- Catches meltwater under a refrigerator's cooling coil and leads it into a hose. About 0.8 L a day; none should stand in it for long.
- It hangs below a level sheet-steel duct floor with an opening of 94 mm front to rear and 354 mm across.
- Datum: the opening's centre, on the floor's underside. Pilot holes for 4.2 mm screws lie 35 mm before and behind it, 187.5 mm to each side.
- Hose: 13 mm bore, held by a worm clip. Its upper end stands upright, 30 mm behind the datum and 37 mm below it.
- Room: a cover's front face stands 68 mm behind the datum, from 5 mm below the floor downward.
- Chamber air at 2 to 8 °C, cold drips, detergent and 70% ethanol.
- 2,000 a year.

Water has to run to one point from a pan 360 mm long, so the floor slopes two ways: 4 degrees to the rear and 2 degrees from each end to the middle.

- **Injection moulded ABS, 2 mm walls.** Sloping floor, rim and spigot come out in one piece. In sheet metal they would need sealed seams, and 2,000 a year can carry a mould. How ABS stands up to 70% ethanol is to be tested.
- **Mouth 100 x 360 mm**, 3 mm beyond the opening on every side, so drips from its edge land inside.
- **Spigot, about 14 mm outside**, stretches the 13 mm hose, which grips over 14 mm of length with room for the clip.
- **Rim 130 x 394 mm** takes four screws and ends 3 mm short of the cover.
- **Draft.** The walls lean 15 degrees and the spigot tapers nearly 1 degree, so the pan leaves the mould straight.
- **Radii** of 1 mm under the rim and at the spigot's root relieve the corners; the mouth has 3 mm.

The model, in CadQuery:

```python
"""Drain pan."""

import cadquery as cq

PAN, PAN_RIM, MOULDED, SPIGOT, SPIGOT_X = (100, 360, 33), 15, 2, 14, -30
CLEAR = 4.8

# the pan is modelled on the +y side and mirrored
HALF = cq.Workplane("XY").box(500, 500, 500, centered=(True, False, True))


def inside_rim(z):
    """Selects the edges at height z that lie within the middle of the rim."""
    x, y = (PAN[0] + PAN_RIM) / 2, (PAN[1] + PAN_RIM) / 2
    return cq.selectors.BoxSelector((-x, 1, z - 0.1), (x, y, z + 0.1))


def spigot_cone(bottom_radius, top_radius, height, angle=360):
    """A cone, or a sector of one from +x, standing on the spigot's lower end."""
    return cq.Workplane(
        obj=cq.Solid.makeCone(
            bottom_radius,
            top_radius,
            height,
            cq.Vector(SPIGOT_X, 0, -PAN[2] - 18),
            cq.Vector(0, 0, 1),
            angle,
        )
    )


def pan_body(inset):
    """Half of the drain pan's outside, or with an inset of its hollow; the floor falls 4 degrees to the rear and 2 to the middle."""
    outline = (
        cq.Sketch()
        .rect(PAN[1] + 2 * (MOULDED - inset), PAN[0] + 2 * (MOULDED - inset))
        .vertices()
        .fillet(16 - inset)
    )
    floor = (
        cq.Location((SPIGOT_X, 0, inset - PAN[2]))
        * cq.Location((0, 0, 0), (1, 0, 0), 2)
        * cq.Location((0, 0, 0), (0, 1, 0), -4)
    )
    return (
        cq.Workplane("YX")
        .placeSketch(outline)
        .extrude(PAN[2] + 5, taper=15)
        .intersect(HALF)
        .cut(cq.Workplane(cq.Plane(floor)).rect(500, 500).extrude(-50))
        .edges()
        .filter(lambda e: e.Center().z < -PAN[2] / 2 - 3 and e.Center().y > 1)
        .fillet(4 - inset)
    )


pan = (
    cq.Workplane("XY")
    .rect(PAN[0] + 2 * PAN_RIM, PAN[1] + 2 * PAN_RIM + 4)
    .extrude(-MOULDED)
    .edges("|Z")
    .fillet(10)
    .intersect(HALF)
    .union(pan_body(0))
)
pan = pan.edges(inside_rim(-MOULDED)).fillet(MOULDED / 2)  # under the rim

pan = pan.union(spigot_cone(SPIGOT / 2 - 0.1, SPIGOT / 2 + 0.2, 20, angle=180))
pan = pan.edges(
    cq.selectors.BoxSelector(
        (SPIGOT_X - SPIGOT / 2, 1, -PAN[2] - 2),
        (SPIGOT_X + SPIGOT / 2, SPIGOT / 2, -PAN[2] + 2),
    )
).fillet(MOULDED / 2)  # the spigot's root

pan = pan.cut(pan_body(MOULDED))
pan = pan.edges(inside_rim(0)).fillet(1.5 * MOULDED)  # the mouth

pan = pan.mirror("XZ", union=True)
pan = pan.cut(spigot_cone(SPIGOT / 2 - MOULDED, SPIGOT / 2 - MOULDED + 0.4, 24))

pan = (
    pan.copyWorkplane(cq.Workplane("XY"))
    .rarray(2 * 35, PAN[1] + PAN_RIM, 2, 2)
    .hole(CLEAR)
)

result = pan
```
